In each of two joints of a robot arm, a flat motor stands shaft-down over the link's floor and drives a belt. This mount joins motor and floor. 600 a year.

Datum: motor axis at working tension, and the tops of the floor's two ribs; the belt runs toward -x (mm).

- Ribs: they run along x, from y = 40 to 56 on either side, and carry the mount. Beside them the floor lies 7 lower.
- Floor threads, in the ribs: M4 at x = -30 and 24, y = ±47.
- Motor: flange 80 square, its face at z = 21.5; pilot 70 in diameter, 2 long; four M5 screws on a 90 circle, at 45 degrees.
- Pulley on its shaft: 38 across the flanges, z = 7 to 18. Where the belt passes x = -40 it is 44 wide.
- The motor must move 8 toward -x to free the belt, and 2 the other way to tension it.
- Peak motor torque: 0.96 N m, at a pitch radius of 17.2.
- All screws are reached from above, beside the motor.

Tension and belt changes both need the motor to slide, so the mount stands on four slots, 4.5 mm wide and 14.5 mm long. That gives an M4 screw the 10 mm of travel asked for. The belt's working pull is only 0.96 / 0.0172 = 56 N, but the mount is drawn by both strands: tensioned to 56 N each, they pull with 112 N. Four screws that clamp with just 1 kN each hold 4 × 1000 × 0.15 = 600 N by friction, which is ample.

The body is milled from a 6061 block, 80 × 106 × 21.5 mm. Outside the motor's flange it drops to feet 6 mm thick, so a screwdriver reaches the screws with the motor in place.

The 70 mm pilot bore goes right through. It centres the motor, and lets the pulley pass while already fixed on the shaft. A tunnel 50 mm wide and 18 mm high opens toward -x for the belt, with 3 mm to spare each side. The opposite wall stays closed and ties the two sides together. The M5 threads are blind, 11 mm deep.

The part in FreeCAD (millimetres):

```python
"""Motor mount. It slides on its slots to tension the belt, which leaves through its tunnel.

Heights count from the link's underside, 12 below the tops of the ribs that the mount stands on.
"""

import math
import FreeCAD as App
import Part
from FreeCAD import Vector

PITCH = {3: 0.5, 4: 0.7, 5: 0.8, 6: 1.0, 8: 1.25, 16: 1.0}  # the M16 is fine
CLEAR = {3: 3.4, 4: 4.5, 5: 5.5, 6: 6.6, 8: 9, 10: 11}
LEAD_IN = 0.4
SLACK, PULL = 8, 2  # a motor slides so far toward its load to take its belt, and so far back to tension it
ARM1_RIB = 12
ARM_PULLEY_Z = (19, 30)
ARM_FLANGE = 80
ARM_PILOT = 70
ARM_PCD = 90
MOTOR_Z = 33.5
MOUNT_HALF, MOUNT_FOOT, MOUNT_TUNNEL, MOUNT_SLOTS = 53, 6, 25, (27, 47)
CENTRE = [(0, 0)]


def top(points, z):
    return [Vector(x, y, z) for x, y in points]


def circle_of(diameter, count, first=0):
    angles = [math.radians(first + 360 * k / count) for k in range(count)]
    return [(diameter / 2 * math.cos(a), diameter / 2 * math.sin(a)) for a in angles]


def corners_of(length, width):
    return [(i * length / 2, j * width / 2) for i in (-1, 1) for j in (-1, 1)]


def hole(shape, places, d, depth):
    for p in places:
        shape = shape.cut(Part.makeCylinder(d / 2, depth, p - Vector(0, 0, depth)))
    return shape


def tapped(shape, places, m, depth):
    """A blind thread, with its tap drill three pitches deeper."""
    shape = hole(shape, places, m, depth)
    return hole(shape, places, m - PITCH[m], depth + 3 * PITCH[m])


def seat(shape, places, d, depth):
    """A reamed or bored hole with its lead-in."""
    shape = hole(shape, places, d, depth)
    for p in places:
        shape = shape.cut(Part.makeCone(d / 2, d / 2 + LEAD_IN, LEAD_IN, p - Vector(0, 0, LEAD_IN)))
    return shape


def block(x0, x1, y0, y1, z0, z1):
    corner = Vector(min(x0, x1), min(y0, y1), min(z0, z1))
    return Part.makeBox(abs(x1 - x0), abs(y1 - y0), abs(z1 - z0), corner)


def panel(x0, x1, y0, y1, z0, z1, radius):
    box = block(x0, x1, y0, y1, z0, z1)
    upright = [e for e in box.Edges if e.BoundBox.ZLength > (z1 - z0) / 2]
    return box.makeFillet(radius, upright)


def slot(x, y, length, width, z0, z1):
    r = width / 2
    a = length / 2 - r
    wire = Part.Wire([
        Part.LineSegment(Vector(x - a, y - r, z0), Vector(x + a, y - r, z0)).toShape(),
        Part.Arc(Vector(x + a, y - r, z0), Vector(x + a + r, y, z0), Vector(x + a, y + r, z0)).toShape(),
        Part.LineSegment(Vector(x + a, y + r, z0), Vector(x - a, y + r, z0)).toShape(),
        Part.Arc(Vector(x - a, y + r, z0), Vector(x - a - r, y, z0), Vector(x - a, y - r, z0)).toShape(),
    ])
    return Part.Face(wire).extrude(Vector(0, 0, z1 - z0))


MOTOR_SCREWS = circle_of(ARM_PCD, 4, 45)
MOUNT_SLOT_PLACES = corners_of(2 * MOUNT_SLOTS[0], 2 * MOUNT_SLOTS[1])

half = ARM_FLANGE / 2
part = panel(-half, half, -MOUNT_HALF, MOUNT_HALF, ARM1_RIB, MOTOR_Z, 3)
for side in (1, -1):
    part = part.cut(block(-half, half, side * half, side * MOUNT_HALF, ARM1_RIB + MOUNT_FOOT, MOTOR_Z))
part = part.cut(block(-half, 0, -MOUNT_TUNNEL, MOUNT_TUNNEL, ARM1_RIB, ARM_PULLEY_Z[1]))
part = seat(part, top(CENTRE, MOTOR_Z), ARM_PILOT, MOTOR_Z - ARM1_RIB)
part = tapped(part, top(MOTOR_SCREWS, MOTOR_Z), 5, 11)
for x, y in MOUNT_SLOT_PLACES:
    part = part.cut(slot(x, y, CLEAR[4] + SLACK + PULL, CLEAR[4], ARM1_RIB, MOTOR_Z))

result = part.removeSplitter()
Part.show(result)
```
